A small worm drive needs the lid of its greased gear case, 100,000 a year. The case's open face contains the motor's axis, which passes 12 mm from a drive axle standing square to that face. Along the motor's axis from the axle lie a 9 mm long, 7 mm worm at 0, a 6 x 3 mm ball bearing from -11.5 to -8.5 mm, a 23.8 mm square motor plate from 13.5 to 16.5 mm, a 24.4 mm motor to 47.5 mm and its 20 mm encoder beyond, which stays outside; a 19 mm worm wheel rises 2.2 mm above the face, and the 3 mm axle ends 7.5 mm above it and needs support. A 4.2 mm hub joins the worm to the bearing, behind which the shaft ends at -12.8 mm with a 4 mm clip, and a 6.4 mm nose on the motor plate reaches back to 11.8 mm. The lid centres in the case's 23.8 mm bore, takes 2.2 mm screws at (-12.5, -9), (9.3, 20.2) and (32.5, -4.2) mm from the axle, with the motor's axis at y = 12, and holds the bearing against 20 N of thrust.

Because the case opens on the motor's axis, the lid needs only half of each round seat. Every half opens toward the joint, so a plain two-part mould forms them without side cores. PA6-GF30 gives a stiff seat for the bearing.

The walls are 1.5 mm and follow worm, bearing and motor as separate hoods. The bearing's half seat is 6.02 mm across, with a 4.9 mm opening at each end, so shoulders catch its outer ring and take the thrust both ways. A square pocket closes over the motor plate, and a 20.6 mm opening lets the encoder out.

Over the wheel, a boss with a 3.1 mm bore steadies the axle's end. Its inner face stands 0.25 mm above the wheel and limits its end play. A 23.6 mm rim reaches 1.5 mm into the case to centre the lid, and is left out where the worm passes.

The part in CadQuery (millimetres):

```python
"""Motor cover, the gear case's lid.

The axle stands at x = 27.5, y = 0; the case's open face is at z = 26.5, and the lid rises from it toward +z. The motor's axis runs along x at y = 12.
"""

import math
import cadquery as cq

THIN = 1.5
DRAFT, RIB_DRAFT, LEAD_IN = 1.0, 0.6, 0.3
BOSS_D = 6.2
SMALL_BOSS_D = 5.2
SMALL_CLEAR = 2.5
EAR = 2.0
BELT_PITCH = 5
SPAN_TEETH = 11
AXLE_X = SPAN_TEETH * BELT_PITCH / 2
PIN_SEAT = 3.1
PIN_END_PLAY = 0.5
PIN_START = -16
DRIVE_PIN_L = 50
WORM_M = 0.5
WORM_WHEEL_TEETH = 36
WORM_PITCH_D = 6
WORM_Y = (WORM_M * WORM_WHEEL_TEETH + WORM_PITCH_D) / 2
WORM_Z = 26.5
WORM_HUB_END = 8.5
BEARING_D = 6
BEARING_W = 3
BEARING_SHOULDER_D = 4.9
SHAFT_TIP = 12.8
BEARING_X, SHAFT_ROOM_X = AXLE_X - WORM_HUB_END - BEARING_W, AXLE_X - SHAFT_TIP - 0.5
GEAR_ROOM_R, GEAR_WALL_R, WORM_ROOM_R, WORM_ROOM_X = 11.9, 13.5, 4.2, 21
WORM_WHEEL_Z = 24.3
WORM_WHEEL_W = 4.4
GEAR_ROOF_Z = 29.4
GEAR_SCREWS = [(15, -9), (36.8, 20.2), (60, -4.2)]
MOTOR_D = 24.4
MOTOR_L = 31
MOTOR_NOSE_D = 6.4
MOTOR_NOSE_L = 1.7
ENCODER_D = 20
BAY_X = 41
MOTOR_PLATE_T = 3
MOTOR_X = BAY_X + MOTOR_PLATE_T


def lean(height, degrees):
    """How far a drafted wall moves in over that height."""
    return height * math.tan(math.radians(degrees))


def on_axle(z):
    return cq.Workplane("XY", origin=(AXLE_X, 0, z))


def barrel(diameter, x0, x1):
    """A cylinder on the worm's axis."""
    return cq.Workplane("YZ", origin=(x0, WORM_Y, WORM_Z)).circle(diameter / 2).extrude(x1 - x0)


def hood(diameter, x0, x1):
    """The upper half of a barrel, with drafted ends."""
    block = (
        cq.Workplane("XY", origin=((x0 + x1) / 2, WORM_Y, WORM_Z))
        .rect(x1 - x0, 2 * MOTOR_D)
        .extrude(MOTOR_D, taper=DRAFT)
    )
    return barrel(diameter, 0, 3 * MOTOR_X).intersect(block)


def bearing_seat():
    """The half of the worm bearing's seat, with a shoulder for the outer ring on each side, that gear case and motor cover each have."""
    shoulders = barrel(BEARING_SHOULDER_D, SHAFT_ROOM_X, WORM_ROOM_X + 0.5)
    return shoulders.union(barrel(BEARING_D + 0.02, BEARING_X - 0.05, BEARING_X + BEARING_W + 0.05))


def plate_pocket(more):
    """The room for the motor plate in the motor cover, grown by more."""
    half = MOTOR_D / 2 + 0.1 + more
    x0, x1 = BAY_X - 0.3 - more, MOTOR_X + 0.5 + more
    return (
        cq.Workplane("XY", origin=((x0 + x1) / 2, WORM_Y, WORM_Z))
        .rect(x1 - x0, 2 * half)
        .extrude(half, taper=RIB_DRAFT)
    )


flange, wall, pin_end = WORM_Z + THIN, THIN, PIN_START + DRIVE_PIN_L
wheel_r = WORM_M * (WORM_WHEEL_TEETH / 2 + 1) + 0.8
thrust_z = WORM_WHEEL_Z + WORM_WHEEL_W + 0.25

cover = on_axle(WORM_Z).circle(GEAR_WALL_R).extrude(THIN)
cover = cover.union(
    cq.Workplane("XY", origin=(0, 0, WORM_Z))
    .pushPoints(GEAR_SCREWS)
    .circle((SMALL_BOSS_D + 0.6) / 2)
    .extrude(THIN)
)
for (x, y), toward in zip(GEAR_SCREWS, ((AXLE_X, 0), (GEAR_SCREWS[1][0], WORM_Y), (GEAR_SCREWS[2][0], WORM_Y))):
    turn = math.degrees(math.atan2(toward[1] - y, toward[0] - x))
    cover = cover.union(
        cq.Workplane("XY", origin=(x, y, WORM_Z))
        .transformed(rotate=(0, 0, turn))
        .center(2.5, 0)
        .rect(5, SMALL_BOSS_D + 0.3)
        .extrude(THIN)
    )

boss_h = pin_end + EAR - GEAR_ROOF_Z
cover = (
    cover
    .union(on_axle(WORM_Z).circle(wheel_r + wall).extrude(GEAR_ROOF_Z + wall - WORM_Z, taper=DRAFT))
    .union(on_axle(GEAR_ROOF_Z).circle(BOSS_D / 2 + lean(boss_h, RIB_DRAFT)).extrude(boss_h, taper=RIB_DRAFT))
    .union(hood(2 * (WORM_ROOM_R + wall), WORM_ROOM_X - wall, BAY_X))
    .union(hood(BEARING_D + 2 * wall, SHAFT_ROOM_X - wall, WORM_ROOM_X))
    .union(hood(MOTOR_D + 2 * wall, MOTOR_X, MOTOR_X + MOTOR_L + 0.3 + wall))
    .union(plate_pocket(wall))
)

# Pilot that enters the gear case
worm_side = (
    cq.Workplane("XY")
    .box(2 * MOTOR_X, WORM_Y + WORM_ROOM_R + 1, 2 * WORM_Z, centered=False)
    .translate((0, WORM_Y - WORM_ROOM_R - 1, 0))
)
pilot = on_axle(WORM_Z - THIN).circle(GEAR_ROOM_R - 0.1).extrude(THIN).cut(worm_side)
cover = cover.union(pilot)

cover = (
    cover
    .cut(on_axle(WORM_Z - THIN).circle(wheel_r + 0.1).extrude(GEAR_ROOF_Z - WORM_Z + THIN, taper=DRAFT))
    .cut(hood(2 * WORM_ROOM_R, WORM_ROOM_X, BAY_X - MOTOR_NOSE_L))
    .cut(hood(MOTOR_D, MOTOR_X, MOTOR_X + MOTOR_L + 0.45))
    .cut(plate_pocket(0))
    .cut(barrel(MOTOR_NOSE_D + 0.1, BAY_X - 3, BAY_X + 1))
    .cut(barrel(ENCODER_D + 0.6, MOTOR_X + MOTOR_L - 1, MOTOR_X + MOTOR_L + 4))
    .cut(bearing_seat())
    .union(on_axle(thrust_z).circle(BOSS_D / 2).extrude(GEAR_ROOF_Z - thrust_z))
)

# Blind hole for the pin, with a lead-in at its open end
r, pin_top = PIN_SEAT / 2, pin_end + PIN_END_PLAY
pin = (
    cq.Workplane("XZ", origin=(AXLE_X, 0, 0))
    .polyline([(0, thrust_z), (r + LEAD_IN, thrust_z), (r, thrust_z + LEAD_IN), (r, pin_top), (0, pin_top)])
    .close()
    .revolve(360, (0, 0, 0), (0, 1, 0))
)
screw_holes = (
    cq.Workplane("XY", origin=(0, 0, WORM_Z))
    .pushPoints(GEAR_SCREWS)
    .circle(SMALL_CLEAR / 2)
    .extrude(flange - WORM_Z)
)
result = cover.cut(pin).cut(screw_holes)
```
